A safety laser scanner hangs head down from this bracket at a corner of a robot cart. The scanner's aim is all that matters. Its base must tip 3° down toward +x, measured from the level cabinet floor.

Datum is the centre of the scanner's base, which faces up. The base has four M5 threads, 8 mm deep, on a 48 mm square turned 45° to x. The 0.8 kg body hangs below; one of its corners points to −x and reaches 54 mm from the datum.

The floor is 4 mm steel, its top 16.9 mm below the datum. The body passes through an opening that ends 58 mm behind the datum. Behind that the floor is free for fixing. Expect jolts of 3 g from door sills. The scanner must come out from above, still on its bracket. 400 brackets a year.

Aim comes from the bends, so one strip of 3 mm S235, laser-cut and bent twice, does the whole job. The upper flat takes the scanner, a short leg drops 20 mm, and a 36 mm foot stands on the floor. The bend at the foot is 3° off square, and that sets the dip without shims.

The leg stands 60 mm behind the scanner's axis, 6 mm clear of its rear corner and just behind the floor's opening. The strip is 82 mm wide, with its free end rounded about the scanner's axis.

The hanging 8 N at 60 mm makes 0.47 N m, which tips the flat by about 0.03°. A 3 g jolt gives some 12 MPa. Two M5 holes, 52 mm apart, hold the foot, and all screws go in from above.

The price of this simplicity is that the dip can't be adjusted: a bend 1° out moves the beam 17 mm at 1 m.

CAD program (FreeCAD, mm):

```python
"""Scanner bracket. The origin is the centre of the scanner's base, and x and y lie in that base: the upper flat is drawn level, and the foot slopes by the 3° dip."""

import math
import FreeCAD as App
import Part
from FreeCAD import Vector

PLATE_Z = 188
PLATE_T = 8
PLATE_TOP = PLATE_Z + PLATE_T
WAIST_TUBE = (30, 60, 4)
FLOOR_Z = PLATE_TOP + WAIST_TUBE[1]
FLOOR_T = 4
FLOOR_TOP = FLOOR_Z + FLOOR_T
SCANNER_PITCH = 48
SCAN_PLANE = 67
SCANNER_AT, SCANNER_FACING, SCAN_Z, SCAN_DIP = (390, -246), -45, 210, 3  # on the cart, with z up from the ground: the scanner's place, the way it faces, the height of its scan plane there, and the dip in degrees
BRACKET, BRACKET_T, BRACKET_SCREWS = (82, 60, 36), 3, (24, 52)  # the scanner's: width, overhang and foot; the screws from the heel, and apart
CLEARANCE = {2: 2.4, 2.5: 2.9, 3: 3.4, 4: 4.5, 5: 5.5, 6: 6.6, 8: 9}


def pos(x, y, z=0):
    return App.Placement(Vector(x, y, z), App.Rotation())


def turn(axis, angle):
    return App.Placement(Vector(), App.Rotation(axis, angle))


def drill(part, places, d, depth):
    """Cuts like holes through the part. Each place has z pointing out of the face."""
    cutter = Part.makeCylinder(d / 2, depth + 0.4, Vector(0, 0, -depth - 0.2))
    return part.cut([cutter.transformed(place.toMatrix()) for place in places])


def grid(pitch, at=(0, 0)):
    return [(at[0] + a * pitch[0] / 2, at[1] + b * pitch[1] / 2) for a in (-1, 1) for b in (-1, 1)]


SCANNER_SEAT = pos(*SCANNER_AT, SCAN_Z) * turn(Vector(0, 1, 0), SCAN_DIP) * pos(0, 0, SCAN_PLANE)
SCANNER_TURN = turn(Vector(0, 0, 1), SCANNER_FACING)
BRACKET_DROP = ((SCANNER_SEAT * pos(-BRACKET[1], 0)).Base.z - FLOOR_TOP) / math.cos(math.radians(SCAN_DIP))
BRACKET_HEEL = pos(-BRACKET[1], 0, -BRACKET_DROP) * turn(Vector(0, 1, 0), -SCAN_DIP)
BRACKET_HOLES = ([SCANNER_TURN * pos(x, y, BRACKET_T) for x, y in grid((SCANNER_PITCH, SCANNER_PITCH))]
                 + [BRACKET_HEEL * pos(-BRACKET_SCREWS[0], s * BRACKET_SCREWS[1] / 2, BRACKET_T) for s in (-1, 1)])


def bracket_blank(length):
    r = BRACKET[0] / 2
    outline = Part.makePolygon([Vector(0, r, 0), Vector(-length, r, 0), Vector(-length, -r, 0), Vector(0, -r, 0)])
    nose = Part.Arc(Vector(0, -r, 0), Vector(r, 0, 0), Vector(0, r, 0)).toShape()
    return Part.Face(Part.Wire(outline.Edges + [nose]))


def on_foot(back, up):
    return (BRACKET_HEEL * pos(-back, 0, up)).Base


def make_scanner_bracket():
    (width, overhang, foot), t = BRACKET, BRACKET_T
    knee = Vector(-overhang, 0, 0)
    heel = on_foot(0, 0)
    instep = on_foot(t * math.tan(math.radians(45 - SCAN_DIP / 2)), t)
    back = Vector(-overhang - t, 0, t)
    bends = [(knee, t), (heel, 2 * t), (instep, t), (back, 2 * t)]

    points = [Vector(width, 0, t), back, instep, on_foot(foot, t), on_foot(foot, 0), heel, knee, Vector(width, 0, 0)]
    profile = Part.Face(Part.makePolygon(points + points[:1]))
    part = profile.translated(Vector(0, -width, 0)).extrude(Vector(0, 2 * width, 0))
    for corner, radius in bends:
        part = part.makeFillet(radius, [e for e in part.Edges if e.CenterOfMass.distanceToPoint(corner) < 0.001])

    blank = bracket_blank(2 * overhang).translated(Vector(0, 0, -width)).extrude(Vector(0, 0, 2 * width))
    part = part.common(blank)
    return drill(part, BRACKET_HOLES, CLEARANCE[5], t)


result = make_scanner_bracket()
Part.show(result)
```
